Arch and toe of a robot's foot are hinged on equal shafts; please design that shaft. Positions are from the foot's middle, the same on both sides.

Two side plates, 2 mm thick with 6.5 mm bores, start at 38.5 mm. They carry the shaft and must be clamped to it by M4 end screws. Inside them, the neighbouring link rocks by up to 45° on plain bushes of 8.04 mm bore, from 30.9 to 38.4 mm. The space between is filled with wire sheaves of 8.1 mm bore.

At one end, the screw is a sensor pin with 1.2 mm of plain 4 mm neck under its head, before its thread begins. It may be either end, depending on the foot.

The wires pull with 1,300 N at 18 mm and 460 N at 28 mm, both on the same side of the middle. The foot is used indoors. Yearly need: eight.

The two side plates carry the shaft, 79 mm apart between their middles. The far plate takes 421 N, and the moment at the larger load is 421 × 57.5 = 24 N m. In an 8 mm shaft that makes about 480 MPa, so it has to be hardened and tempered 42CrMo4.

Each end has a step 6.48 mm across that fits the plate's bore. It is 1.9 mm long in a 2 mm plate, so the screw's washer, or the sensor pin's head, clamps the plate against the shoulder and not against the shaft's end. Between the shoulders the shaft is ground to 7.99 mm for the bushes.

The ends are tapped M4, 10 mm deep. Each thread begins behind a plain bore, 4.2 mm across and 1.3 mm deep, which takes the sensor pin's neck. Without it, the neck would jam in the thread before the head seats.

Both ends are alike, so the shaft can't be fitted the wrong way round, and one drawing serves left and right feet.

The model, in CadQuery:

```python
"""Foot shaft."""

import cadquery as cq

PITCH = {2: 0.4, 2.5: 0.45, 3: 0.5, 4: 0.7, 6: 0.75, 10: 1, 16: 1}
EDGE = 0.3
SHOULDER_EDGE = 0.2
SLIP = 0.01                     # by which the shaft is ground under its nominal 8 mm
SHAFT_D = 8
SHAFT_THREAD = 10
STEP_D = 6.5
OUTER_IN = 38.5
SIDE_T = 2
FOOT_STEP_D, FOOT_SHAFT_HALF = STEP_D - 0.02, OUTER_IN + SIDE_T - 0.1    # the ends of the arch's and the toe's shaft sit in the midfoot plates
PIN_RUN_OUT = 1.2


def tapped(body, face, d, depth):
    """Blind threads, and the tap drill's run-on."""
    body = body.faces(face).workplane(origin=(0, 0, 0)).hole(d, depth)
    return body.faces(face).workplane(origin=(0, 0, 0)).hole(d - PITCH[d], depth + 2 * PITCH[d])


def turned(*corners):
    """A turned body from its half section: (diameter, z)."""
    section = cq.Workplane("XZ").polyline([(d / 2, z) for d, z in corners]).close()
    return section.revolve(360, (0, 0, 0), (0, 1, 0))


def shaft_end(step, length):
    """Diameter and depth from the end: a shaft's step, and its shoulder."""
    d = SHAFT_D - SLIP
    return [(step - 2 * EDGE, 0), (step, EDGE), (step, length), (d - 2 * SHOULDER_EDGE, length), (d, length + SHOULDER_EDGE)]


NECK_BORE = 4.2, PIN_RUN_OUT + 0.1  # room for the pot pin's plain neck


def make_foot_shaft():
    """Hardened and ground; its steps sit in the midfoot plates, which its end screws clamp against its shoulders"""
    half = [(0, FOOT_SHAFT_HALF)] + [(d, FOOT_SHAFT_HALF - z) for d, z in shaft_end(FOOT_STEP_D, FOOT_SHAFT_HALF - OUTER_IN)]
    shaft = turned(*[(d, -z) for d, z in half], *half[::-1])
    for face in (">Z", "<Z"):
        shaft = tapped(shaft, face, 4, SHAFT_THREAD)
        shaft = shaft.faces(face).workplane(origin=(0, 0, 0)).hole(*NECK_BORE)
    return shaft


result = make_foot_shaft()
```
